The gear pin of a small servo stands upright in a thin plastic deck, which can't hold it alone. This part goes between them. Heights are from the deck's top, in mm.

- Pin: hardened, 1.58 diameter, foot at −1.1. A bush in the case's roof, from 8.35 up, holds its upper end. The pin must stay upright and tight for life.
- Deck: 1.1 deep to the seat's floor. The floor carries only about half of the part; under the other half lies the motor's face, level with that floor, so nothing may stand lower. Up to 8 across is free round the pin.
- Gear above: its steel hub, 3.2 across and flush with the wheel round it, turns at 2,900 rpm at a nominal height of 0.2. It must rub on this part before the wheel can touch the deck.
- Load: about 60 N sideways from the pin at stall, in both directions.
- Environment: grease.
- 20,000 a year.

Sixty newtons from a 1.58 mm pin would press on the bare deck with 60/(1.58 × 1.1) = 35 MPa, and the hole would work loose. A collar 5.0 mm across bears over 0.83 mm, between its own 0.15 mm chamfer and the seat's 0.12 mm lead-in. It brings that down to 60/(5.0 × 0.83) = 14 MPa, and leaves room to spare round it.

It is brass, turned from rod, knurled outside so that it grips the plastic, and reamed to 1.56 mm for a 0.02 mm press on the pin. Brass also makes a good running face for the steel hub; the brass wheel round it touches too, but lightly and in grease.

The length is 1.25 mm: 1.1 in the deck and 0.15 above it, so the gear rubs here and its wheel stays clear of the plastic. The underside ends level with the seat's floor and so doesn't stand into the motor's space.

The end that goes in first has a 0.15 mm chamfer, and the bore's upper edge has 0.1 mm to start the pin.

CAD program (build123d, mm):

```python
"""Deck bush, drawn upside down: z = 0 is its upper face, 0.15 above the deck's top, and +Z points down into the deck."""

from functools import cache
from build123d import *

CENTRE_BORE = 1.6
BORE_CHAMFER = 0.1
PIN_PLAY = 0.02
CENTRE_PIN_D = CENTRE_BORE - PIN_PLAY
CENTRE_PIN_PRESS = 0.02
DECK_BUSH_BORE = CENTRE_PIN_D - CENTRE_PIN_PRESS
BUSH_CHAMFER = 0.15
DECK_BUSH_D, DECK_BUSH_L = 5.0, 1.25


def section(points):
    """Half section (radius, z) of a round piece."""
    with BuildSketch(Plane.XZ) as half:
        Polygon(*points, align=None)
    return half.sketch


def bush_profile(*steps):
    """The outside of a bush, from the end that goes in first; steps: (diameter, height), narrowest first."""
    points = []
    for (d, top), (_, foot) in zip(steps, [*steps[1:], (0, 0)]):
        points += [(d / 2 - BUSH_CHAMFER, top), (d / 2, top - BUSH_CHAMFER), (d / 2, foot)]
    return points


DECK_BUSH = bush_profile((DECK_BUSH_D, DECK_BUSH_L))


def bush(profile, bore_d, lead_in):
    """Knurled outside and reamed."""
    length = profile[0][1]
    with BuildPart() as part:
        revolve(section([(0, length), *profile, (0, 0)]), Axis.Z)
        with Locations(Plane.XY.rotated((180, 0, 0))):
            CounterSinkHole(bore_d / 2, bore_d / 2 + lead_in, length, 90)
    return part.part


@cache
def make_deck_bush():
    return bush(DECK_BUSH, DECK_BUSH_BORE, BORE_CHAMFER)


result = make_deck_bush()
```
